Each side of a caged drone has a guard; this is its lower member, and the only one fixed to the arms. Right-hand side, origin at the drone's centre, x right, y forward, z = 0 on the arms' tops. Everything repeats at -y.

- Arms: M3 bolts at (128.2, 113.1) and (189.5, 167.2).
- Guard standoffs, 5 mm, M3, on top at (294, 58), (291.3, 201.8), (228.2, 285.5), (123.5, 291).
- Cage sockets beneath need 4.2 mm peg holes at (302.5, 61), (233.1, 293), (128, 298.8).
- A pod sits on it between the two standoffs at x 294.
- Rotor: 114.5 mm radius about (170, 150), blades above z = 25.
- Load: the 3.2 kg drone meets a wall at 1 m/s and should be stopped springily, over about 10 mm. In landing it carries half the weight.
- Light, for damp workings. 40 a year.

The ring has to hold the guard out and still give in a blow. I rout it in one piece from 2 mm 7075-T6 sheet, whose high yield suits thin springing members. It is black anodised after routing, since bare 7075 corrodes in the damp.

A C-shaped band, 23 mm wide, follows the standoffs. Its inner edge stays 2.5 mm outside the blade circle in plan, and the blades turn more than 20 mm above it. From each inner arm bolt two struts, 8 mm wide and up to 178 mm long, run to the end and side standoffs. A spoke from the arm's tip widens from 8 to about 14.5 mm where it meets the band. Corners between them have a 2 mm radius against cracks.

To save mass, pockets 1.3 mm deep are cut from below, leaving a 0.7 mm floor and 1 mm rims. The full 2 mm stays at the standoffs, under the pod and at the spoke's end, because load enters there. For the spoke's sake the pocket that starts at 18 degrees is set to end at 24, which clears the spoke by about 1 mm. Set to 29, it would run 2.3 mm past the middle of the spoke's end and leave only 0.7 mm there. The struts' behaviour in a blow needs a test.

CAD program (CadQuery, mm):

```python
"""Lower ring."""

import math
import cadquery as cq

MOTOR_X, MOTOR_Y = 170, 150
M3_CLEAR = 3.2  # plates
ARM_L = math.hypot(MOTOR_X, MOTOR_Y)
ARM_ANGLE = math.degrees(math.atan2(MOTOR_Y, MOTOR_X))
STRUT_BOLT_U = 171
TIP_BOLT_U = ARM_L + 26
RING_CENTRE = (MOTOR_X, 176)
RING_IN = 117
RING_OUT = 140
RING_T = 2
RING_END = 116  # degrees round the corner
RING_RIM, RING_FLOOR = 1, 0.7  # pockets under the lower ring
RING_LAND, RING_POCKETS = 19, [(0, 6), (18, 24), (45, 53), (71, 100)]  # the centres of their round ends lie so far from a side standoff, and at these angles round the corner
POST_R = 124
CORNER_ANGLE, POST_STEP = 62, 50
SIDE_POST_Y = 58
STRUT_W, STRUT_PAD = 8, 12
SPOKE_U, SPOKE_W = ARM_L + 141, 15  # the strut from the arm's tip widens toward the ring
ROD_SLOPE, ROD_LEAN = 39, 23
SKID_LEAN = 34  # the lower side rods, which pass under the crossings
PEG_AT = 9
PEG_HOLE = 4.2


def polar(radius, angle, centre=(0, 0)):
    return centre[0] + radius * math.cos(math.radians(angle)), centre[1] + radius * math.sin(math.radians(angle))


def on_arm(u, v=0):
    """A place on the front right arm."""
    return polar(v, ARM_ANGLE + 90, polar(u, ARM_ANGLE))


def link(a, b, width):
    """A strip with round ends from a to b."""
    angle = math.degrees(math.atan2(b[1] - a[1], b[0] - a[0]))
    return (
        cq.Workplane("XY")
        .center((a[0] + b[0]) / 2, (a[1] + b[1]) / 2)
        .slot2D(math.dist(a, b) + width, width, angle)
        .extrude(RING_T)
    )


def sharp_corners(plate):
    """The upright edges at which the outline of a plate on z = 0 turns."""
    outline = plate.faces("<Z").edges().vals()

    def is_sharp(upright):
        centre = upright.Center()
        corner = cq.Vector(centre.x, centre.y, 0)
        ways = []
        for edge in outline:
            if (edge.startPoint() - corner).Length < 1e-4:
                ways.append(edge.tangentAt(0))
            elif (edge.endPoint() - corner).Length < 1e-4:
                ways.append(edge.tangentAt(1))
        return len(ways) == 2 and ways[0].cross(ways[1]).Length > 0.02

    return plate.edges("|Z").filter(is_sharp)


END_POST, CORNER_POST, MID_POST = (polar(POST_R, CORNER_ANGLE + k * POST_STEP, RING_CENTRE) for k in (1, 0, -1))
SIDE_POST = (RING_CENTRE[0] + POST_R, SIDE_POST_Y)
GUARD_POSTS = [(x, side * y) for x, y in (END_POST, CORNER_POST, MID_POST, SIDE_POST) for side in (1, -1)]


def ring_band():
    """The C-shaped band of the right guard."""
    x, y = RING_CENTRE
    band = (
        cq.Workplane("XY")
        .moveTo(x + RING_IN, -y)
        .lineTo(x + RING_IN, y)
        .threePointArc(polar(RING_IN, RING_END / 2, (x, y)), polar(RING_IN, RING_END, (x, y)))
        .lineTo(*polar(RING_OUT, RING_END, (x, y)))
        .threePointArc(polar(RING_OUT, RING_END / 2, (x, y)), (x + RING_OUT, y))
        .lineTo(x + RING_OUT, -y)
        .threePointArc(polar(RING_OUT, -RING_END / 2, (x, -y)), polar(RING_OUT, -RING_END, (x, -y)))
        .lineTo(*polar(RING_IN, -RING_END, (x, -y)))
        .threePointArc(polar(RING_IN, -RING_END / 2, (x, -y)), (x + RING_IN, -y))
        .close()
        .extrude(RING_T)
    )
    return sharp_corners(band).fillet(6)


def ring_pockets():
    """They leave the full thickness at each standoff, under the pod, and where the spoke arrives."""
    x, middle = RING_CENTRE[0], (RING_IN + RING_OUT) / 2
    inner, outer = RING_IN + RING_RIM, RING_OUT - RING_RIM
    end_r = (outer - inner) / 2
    pockets = []
    for start, end in RING_POCKETS:
        half_way = (start + end) / 2
        outline = (
            cq.Workplane("XY")
            .moveTo(*polar(outer, start, RING_CENTRE))
            .threePointArc(polar(outer, half_way, RING_CENTRE), polar(outer, end, RING_CENTRE))
            .threePointArc(polar(end_r, end + 90, polar(middle, end, RING_CENTRE)), polar(inner, end, RING_CENTRE))
            .threePointArc(polar(inner, half_way, RING_CENTRE), polar(inner, start, RING_CENTRE))
        )
        if start:
            outline = outline.threePointArc(
                polar(end_r, start - 90, polar(middle, start, RING_CENTRE)), polar(outer, start, RING_CENTRE)
            )
        else:
            foot = SIDE_POST_Y + RING_LAND
            outline = outline.lineTo(x + inner, foot).threePointArc((x + middle, foot - end_r), (x + outer, foot))
        pockets.append(outline.close().extrude(RING_T - RING_FLOOR))
    return pockets


def socket_heels(start, end, lean):
    """The heels of the two sockets of a rod sprung between two standoffs, in a plane that leans inward."""
    start, end = cq.Vector(*start), cq.Vector(*end)
    along = (end - start).normalized()
    inward = along.cross(cq.Vector(0, 0, 1))
    inward = inward * -math.copysign(1, inward.dot(start + end))
    angle = math.asin(math.sin(math.radians(ROD_SLOPE)) / math.cos(math.radians(lean)))
    heels = []
    for post, side in ((start, 1), (end, -1)):
        way = inward * (math.sin(math.radians(lean)) * math.sin(angle)) + along * (side * math.cos(angle))
        heels.append(post - way.normalized() * PEG_AT)
    return heels


def peg_holes():
    """Under the heels of the sockets on the right guard."""
    heels = [
        *socket_heels((-SIDE_POST[0], -SIDE_POST[1]), END_POST, ROD_LEAN),
        *socket_heels((SIDE_POST[0], -SIDE_POST[1]), (-END_POST[0], END_POST[1]), ROD_LEAN),
        *socket_heels((CORNER_POST[0], -CORNER_POST[1]), CORNER_POST, SKID_LEAN),
    ]
    # the cage is the same after half a turn
    return [(abs(heel.x), -math.copysign(1, heel.x) * heel.y) for heel in heels]


def make_lower_ring():
    node, tip = on_arm(STRUT_BOLT_U), on_arm(TIP_BOLT_U)
    spoke = (
        cq.Workplane("XY")
        .polyline([
            on_arm(TIP_BOLT_U, -STRUT_W / 2),
            on_arm(SPOKE_U, -SPOKE_W / 2),
            on_arm(SPOKE_U, SPOKE_W / 2),
            on_arm(TIP_BOLT_U, STRUT_W / 2),
        ])
        .close()
        .extrude(RING_T)
    )
    pads = cq.Workplane("XY").pushPoints([node, tip]).circle(STRUT_PAD / 2).extrude(RING_T)

    ring = ring_band()
    for strut in (link(node, SIDE_POST, STRUT_W), link(node, END_POST, STRUT_W), spoke, pads):
        ring = ring.union(strut).union(strut.mirror("XZ"))
    ring = sharp_corners(ring).fillet(2)

    for pocket in ring_pockets():
        ring = ring.cut(pocket).cut(pocket.mirror("XZ"))

    bolts = GUARD_POSTS + [(x, side * y) for x, y in (node, tip) for side in (1, -1)]
    ring = ring.cut(cq.Workplane("XY").pushPoints(bolts).circle(M3_CLEAR / 2).extrude(RING_T))
    return ring.cut(cq.Workplane("XY").pushPoints(peg_holes()).circle(PEG_HOLE / 2).extrude(RING_T))


result = make_lower_ring()
```
